This main platform of a hanging mock-up is lifted at its centre by a 12 mm spigot and a 92 x 24 mm plate below, with 100 N at most; 50 N may strike an arm's end, 205 mm out. From the hanging axis, in mm, M3 screws fall at (±39, 0) for that plate, (±29.5, 18 and 77) for a gyroscope, and (-80, -4), (-100, -4), (83, 1) and (124, 1) for two arms. M2.5 screws fall at (±49.5, ±84.5), (84.5, ±49.5) and (-84.5, -49.5) for posts, (±49.5, -56) for a tray, (-125, ±19.5) for a bracket, and (-113 and -47, 33.5 and 62.5) for a module whose ear reaches (-117, 66). Leads with plugs up to 15 mm long pass down near (99, 41) and (47, 101) and up near (80, -88), and battery wires pass a 7 mm grommet at (-104, -15.6); indoors, one a year.

With 25 screw holes and several openings in one flat piece, and only one to make, a laser-cut sheet is the direct answer. Plywood, 4 mm thick, is light and stiff.

The disc is 280 mm across because the module's ear reaches 134 mm from the axis, which leaves nearly 6 mm of wood outside it. 

A 130 x 13 mm slot at the back and a 30 x 13 mm slot at the right, centred at (100.5, 41), take the leads there with their plugs on. A 28 x 12 mm slot does the same near the boards, and a 7 mm hole takes the grommet. A 27 x 22 mm window under the left arm would leave only 5 mm of wood at the rim. A knock would lever the arm against that strip with 50 x 105 / 40 = 131 N, about 30 MPa. On the right, a slot as long as the one at the back would run under the arm, and a knock would press on the wood outside it with 50 x 122 / 57 = 107 N. Over a span of 130 mm that would give about 38 MPa at the slot's ends, where this wood would be only 17 mm wide.

Nothing has to pass under the left arm, and the lead at the right needs only 30 mm of slot. So the deck has no window, and its right slot stays clear of the arm: both arms bear on whole wood.

Lifting, with half the load at the posts on one side, gives 50 x 72 / 245 = 15 MPa beside the plate. This place and the wood under both arms need a proof load.

The model, in CadQuery:

```python
"""Upper deck."""

import cadquery as cq

CLEAR = {2.5: 2.9, 3: 3.4, 4: 4.5, 8: 8.4}  # clearance holes
DECK_D, DECK_T = 280, 4
SLOT_L, SLOT_W, SLOT_OFFSET = 130, 13, 100.5
RIGHT_SLOT_L, RIGHT_SLOT_Y = 30, 41  # clear of the right arm, which bears on whole wood
LEAD_HOLE_D = 7
LEAD_HOLE = (-104, -15.6)
HARNESS_SLOT_L, HARNESS_SLOT_W, HARNESS_SLOT = 28, 12, (80, -88)
POST_NEAR, POST_FAR = 49.5, 84.5
TRAY_POSTS = [(side * POST_NEAR, -POST_FAR) for side in (-1, 1)]
BARE_POSTS = [(-POST_NEAR, POST_FAR), (POST_NEAR, POST_FAR), (POST_FAR, POST_NEAR), (POST_FAR, -POST_NEAR), (-POST_FAR, -POST_NEAR)]
POSTS = BARE_POSTS + TRAY_POSTS
HUB_SCREWS = [(side * 39, 0) for side in (-1, 1)]
SPIGOT_HOLE = 12.3
ARM_Y = {-1: -4, 1: 1}
ARM_SCREW_X = {-1: (-80, -100), 1: (83, 124)}
GYRO_Y = 47.5
GYRO_HOLES = 59
GYRO_SCREWS = [(sx * GYRO_HOLES / 2, GYRO_Y + sy * GYRO_HOLES / 2) for sx in (-1, 1) for sy in (-1, 1)]
LINK_X = -80
LINK_Y = 48
LINK_HOLES = (66, 29)
LINK_SCREWS = [(LINK_X + sx * LINK_HOLES[0] / 2, LINK_Y + sy * LINK_HOLES[1] / 2) for sx in (-1, 1) for sy in (-1, 1)]
TRAY_SCREWS = [(side * POST_NEAR, -56) for side in (-1, 1)]
BRACKET_SCREWS = [(-125, side * 19.5) for side in (-1, 1)]

deck = (
    cq.Workplane("XY")
    .circle(DECK_D / 2)
    .extrude(DECK_T)
    .faces(">Z")
    .workplane(origin=(0, 0, DECK_T))
    .pushPoints([(0, SLOT_OFFSET)])
    .rect(SLOT_L, SLOT_W)
    .cutThruAll()
    .pushPoints([(SLOT_OFFSET, RIGHT_SLOT_Y)])
    .rect(SLOT_W, RIGHT_SLOT_L)
    .cutThruAll()
    .pushPoints([LEAD_HOLE])
    .hole(LEAD_HOLE_D)
    .pushPoints([HARNESS_SLOT])
    .slot2D(HARNESS_SLOT_L, HARNESS_SLOT_W, 90)
    .cutThruAll()
    .pushPoints([(0, 0)])
    .hole(SPIGOT_HOLE)
    .pushPoints([*POSTS, *LINK_SCREWS, *BRACKET_SCREWS, *TRAY_SCREWS])
    .hole(CLEAR[2.5])
    .pushPoints([*GYRO_SCREWS, *HUB_SCREWS, *[(x, ARM_Y[side]) for side in (-1, 1) for x in ARM_SCREW_X[side]]])
    .hole(CLEAR[3])
)

result = deck
```
